- A post that holds a live copper bar off an earthed steel carrier in a 400 V panel, with 6 kV impulse voltage.
- Datum: the carrier's front face. The bar's rear face must lie at 25, level with the switch terminals. The bar is 5 thick and 30 wide, or 25 at two of a panel's posts.
- Each end holds a brass M6 insert, flush with the end: 10 in diameter and 9 long, knurled, with a groove 3 wide and 8 in diameter round its middle. One screw comes through the carrier, the other through the bar.
- Neighbouring posts stand 45 apart across the bars and 60 along them.
- Needed between bar and carrier: 8 mm of air, 10 mm of creepage.
- Short circuit: 1.28 N/mm on the 165 mm of bar beyond the inner post. The outer takes up to 291 N sideways, at 27.5.
- Bars may reach 110 °C.
- 14 a panel, 8,400 a year.

At 110 °C and under a clamped screw, many thermoplastics would creep and let the bar work loose. BMC is a thermoset and keeps its shape. At 8,400 a year it pays for a compression mould, which presses the compound straight round both brass inserts.

The post is 25 mm high, so the bar meets the switch terminals without a bend. That alone gives 25 mm of air where 8 is needed. Between the inserts 7 mm of solid BMC remains, and 6 kV across it is 0.9 kV/mm, a light load for the material.

The body tapers from 22 mm at the middle to 20 at the ends, so both mould halves release. At an end the section is a ring of 20 over 10, with a modulus of 736 mm³. The short circuit gives 291 x 27.5 / 736 = 10.9 MPa there, a small part of BMC's bending strength.

BMC fills each insert's groove and keys it against being pulled out. A hexagonal band, 24 across flats, lets a spanner hold the post while its screws are tightened.

The model, in build123d:

```python
"""Insulator. A standoff as high as the switches' terminals, about its middle."""

import math
from build123d import *

STRAP_SEAT = 20
STRAP_THICK = 5
TERMINAL_FACE = STRAP_SEAT + STRAP_THICK
INSULATOR_D = 20
INSULATOR_HEX = 24
INSULATOR_BAND = 9
INSERT_D, INSERT_WAIST, INSERT_LENGTH, INSERT_CHAMFER = 10, 8, 9, 0.5
LOW = (Align.CENTER, Align.CENTER, Align.MIN)


def outline(points, radius=0):
    """A polygon whose corners are rounded: all by one radius, or each by its own."""
    radii = radius if isinstance(radius, list) else [radius] * len(points)
    leftward = sum(a[0] * b[1] - a[1] * b[0] for a, b in zip(points, points[1:] + points[:1])) > 0
    with BuildSketch(mode=Mode.PRIVATE) as shape:
        Polygon(*(points if leftward else points[::-1]), align=None)
        for r in sorted(set(radii) - {0}):
            corners = [p for p, own in zip(points, radii) if own == r]
            fillet([v for v in shape.vertices() if any(math.dist((v.X, v.Y), p) < 1e-6 for p in corners)], r)
    return shape.sketch


def lathed(profile):
    """A round piece about z, from its (radius, z) outline."""
    with BuildPart() as piece:
        revolve(Plane.XZ * outline(profile), Axis.Z)
    return piece.part


def insert_profile(bore):
    """A groove keys the insert against a pull, and its knurl against turning."""
    r, third = INSERT_D / 2, INSERT_LENGTH / 3
    foot = [(r, INSERT_CHAMFER - INSERT_LENGTH), (r - INSERT_CHAMFER, -INSERT_LENGTH), (bore / 2, -INSERT_LENGTH)]
    return [(bore / 2, 0), (r, 0), (r, -third), (INSERT_WAIST / 2, -third), (INSERT_WAIST / 2, -2 * third), (r, -2 * third), *foot]


with BuildPart() as insulator:
    with BuildSketch():
        RegularPolygon(INSULATOR_HEX / 2, 6, major_radius=False)
    extrude(amount=INSULATOR_BAND / 2, taper=1)
    Cone(INSULATOR_D / 2 + 1, INSULATOR_D / 2, TERMINAL_FACE / 2, align=LOW)
    with Locations((0, 0, TERMINAL_FACE / 2)):
        add(lathed(insert_profile(0)), mode=Mode.SUBTRACT)
    mirror(about=Plane.XY)

result = insulator.part
```
